Floor of a dry electronics room in an outdoor robot; 100 a year. Datum: its middle, x lengthwise.

- Stands on the frame with M6 screws at (±128, ±240). Four tower posts are screwed through it at (±128, ±128).
- Inside the body's walls, at x ±410 and y ±292.
- Steering units, 115 × 190 mm, lift out upward near (±276, 0). A sealed hood closes the opening over each, on M4 standoffs at (±221, ±116) and (±331, ±116).
- The plastic body seals on its edge. Ten body nuts, 10 mm round with flats 8 mm apart, pass it at (0, ±260), (±180, ±260) and (±355, ±168). The farthest moves 1.3 mm with heat; the body must stay centred. Under each nut an 18 mm washer covers the hole.
- An 80 mm fan at (0, 200) blows out; no finger may enter.
- Motor leads pass M20 glands at (±320, ±148), battery leads four M16 glands at x 186, and sensor leads M12 couplers at (±285, ±138).
- Carries 3.2 kg of boxes, up to 150 × 90 mm, placed freely and changed singly from above. A control board, 130 × 90 mm, stands among them on four M3 standoffs 120 × 80 mm apart.

Everything here is a hole in a flat plate, so I laser cut it from 3 mm aluminium 5052-H32. It measures 760 × 562 mm with 145 mm corners, which gives the seal an unbroken path round the edge.

The body's nuts run in slots 8.6 mm wide and 13.4 mm long, all pointing at the middle. Each nut can slide 1.7 mm either way, more than the 1.3 mm asked. The body can grow, but it cannot shift sideways or turn, and the nuts' flats cannot spin.

Two openings of 128 × 196 mm pass the steering units. Round each, four holes take the standoffs of the hood that keeps the water out. Under the fan the air leaves through slots 7 mm wide, too narrow for a finger.

The two largest boxes sit near the middle between the posts, with the others between and round them. Holes for clinch nuts take their screws, so no one has to hold a nut from below.

The part in build123d (millimetres):

```python
"""Lower deck. The floor of the dry room. A steering unit lifts out through each large opening; the exhaust fan blows through slots that stop a finger."""

import math
from build123d import *

CLEAR = {3: 3.4, 4: 4.5, 5: 5.5, 6: 6.6, 8: 9, 10: 11}
CLINCH = {4: (5.4, 7.9, 2), 5: (6.4, 8.7, 2), 6: (8.7, 11, 4)}  # hole, body and height of self-clinching nuts
STANDOFF_HOLE = {3: 4.2, 4: 7.1}
CUT_PLAY = 0.3  # in laser-cut holes that take a shaft
BATTERY_LEADS = (-42, -14, 14, 42)
DECK_T = 3
LOWER_DECK = (760, 562, 145)
POST_AT = 128
DECK_SCREW_Y = 240
SHELF_SCREW_INSET = 21
SHELF_SCREW_X = 180
SHELF_NUT_D = 10
SHELF_NUT_FLATS = 8
SHELF_SLIDE = 1.7  # each way; 45 K move the furthest nut 1.3 on the deck
HOOD_X = 276
HOOD_OPENING = (128, 196, 25)
HOOD_SCREW = (55, 116)
GLANDS = {"Cable gland": (16, 6), "Motor gland": (20, 9)}
GLAND_HOLE, MOTOR_GLAND_HOLE = (thread + 0.25 for thread, _ in GLANDS.values())
COUPLER_AT = (285, 138)
COUPLER_D = 12
BATTERY_GLAND_X = 186
MOTOR_GLAND = (320, 148)
FAN_AT = (0, 200)
FAN_HOLES = 71.5
FAN_OPENING = 76
BOARD_AT = (-210, -195)
BOARD_HOLES = (120, 80)
LOWER_BOXES = {
    "Wheel driver": ((150, 90, 32), [(-85, 0, 90), (85, 0, 90)], 7),
    "Converter 24 V": ((110, 74, 32), [(-215, 190, 0)], 3),
    "Converter 12 V": ((110, 74, 32), [(215, 190, 0)], 2),
    "Charge relay": ((100, 36, 36), [(0, 38, 90)], 5),
    "Contactor": ((130, 36, 50), [(0, 114, 0), (-6, -114, 180)], 6),
    "Safety relay": ((150, 66, 30), [(223, -190, 0)], 16),
    "Release battery": ((130, 66, 40), [(0, -195, 0)], 4),
    "Inertial unit": ((64, 40, 22), [(0, -50, 90)], 1),
}
UPPER_BOXES = {
    "Computer": ((200, 170, 60), [(0, 0, 0)], 16),
    "Network switch": ((110, 70, 28), [(190, -50, 0)], 4),
    "Router": ((110, 70, 28), [(190, 50, 0)], 3),
}
BOXES = LOWER_BOXES | UPPER_BOXES
EAR = 10
SIDES = (1, -1)


def square(half):
    return mirrored(half, half)


def mirrored(x, y):
    return [(u * x, v * y) for u in SIDES for v in SIDES]


DECK_CORNER = Vector(LOWER_DECK[0] / 2 - LOWER_DECK[2], LOWER_DECK[1] / 2 - LOWER_DECK[2])
SHELF_SCREWS = [(x, hand * (LOWER_DECK[1] / 2 - SHELF_SCREW_INSET)) for x in (-SHELF_SCREW_X, 0, SHELF_SCREW_X) for hand in SIDES]
SHELF_SCREWS += mirrored(*tuple(DECK_CORNER + Vector(LOWER_DECK[2] - SHELF_SCREW_INSET, 0).rotate(Axis.Z, 15))[:2])
SHELF_PLACES = [Pos(x, y) * Rot(0, 0, math.degrees(math.atan2(-x, y))) for x, y in SHELF_SCREWS]  # y points away from the deck's middle
POSTS = square(POST_AT)
DECK_SCREWS = mirrored(POST_AT, DECK_SCREW_Y)


def box_holes(name):
    length, width, _ = BOXES[name][0]
    return mirrored((length - EAR) / 2, width / 2 - EAR) if width > 80 else [(end * (length - EAR) / 2, 0) for end in SIDES]


def box_screws(boxes):
    return [tuple(Vector(x, y) + Vector(hole).rotate(Axis.Z, turn))[:2] for name in boxes for x, y, turn in boxes[name][1] for hole in box_holes(name)]


FAN_SCREWS = [(FAN_AT[0] + u, FAN_AT[1] + v) for u, v in square(FAN_HOLES / 2)[::3]]
BOARD_SCREWS = mirrored(BOARD_HOLES[0] / 2, BOARD_HOLES[1] / 2)
BOARD_STANDOFFS = [(BOARD_AT[0] + x, BOARD_AT[1] + y) for x, y in BOARD_SCREWS]
HOOD_STANDOFFS = [(end * HOOD_X + x, y) for end in SIDES for x, y in mirrored(*HOOD_SCREW)]
BATTERY_GLANDS, MOTOR_GLANDS, COUPLERS = [(BATTERY_GLAND_X, y) for y in BATTERY_LEADS], mirrored(*MOTOR_GLAND), mirrored(*COUPLER_AT)

with BuildPart() as deck:
    with BuildSketch():
        RectangleRounded(*LOWER_DECK)
        with Locations((HOOD_X, 0), (-HOOD_X, 0)):
            RectangleRounded(*HOOD_OPENING, mode=Mode.SUBTRACT)
        with Locations(*SHELF_PLACES):  # these slots all point at the middle, so the plastic body stays centred as it grows
            RectangleRounded(SHELF_NUT_FLATS + 2 * CUT_PLAY, SHELF_NUT_D + 2 * SHELF_SLIDE, 2, mode=Mode.SUBTRACT)
        for x in range(-30, 31, 10):
            with Locations((FAN_AT[0] + x, FAN_AT[1])):
                SlotOverall(round(math.sqrt(FAN_OPENING**2 - 4 * x**2)) - 2, 7, rotation=90, mode=Mode.SUBTRACT)
        for d, spots in ((CLEAR[6], DECK_SCREWS + POSTS), (CLINCH[4][0], box_screws(LOWER_BOXES) + FAN_SCREWS), (STANDOFF_HOLE[3], BOARD_STANDOFFS),
                         (STANDOFF_HOLE[4], HOOD_STANDOFFS), (GLAND_HOLE, BATTERY_GLANDS), (MOTOR_GLAND_HOLE, MOTOR_GLANDS), (COUPLER_D + 0.25, COUPLERS)):
            with Locations(*spots):
                Circle(d / 2, mode=Mode.SUBTRACT)
    extrude(amount=DECK_T)

result = deck.part
```
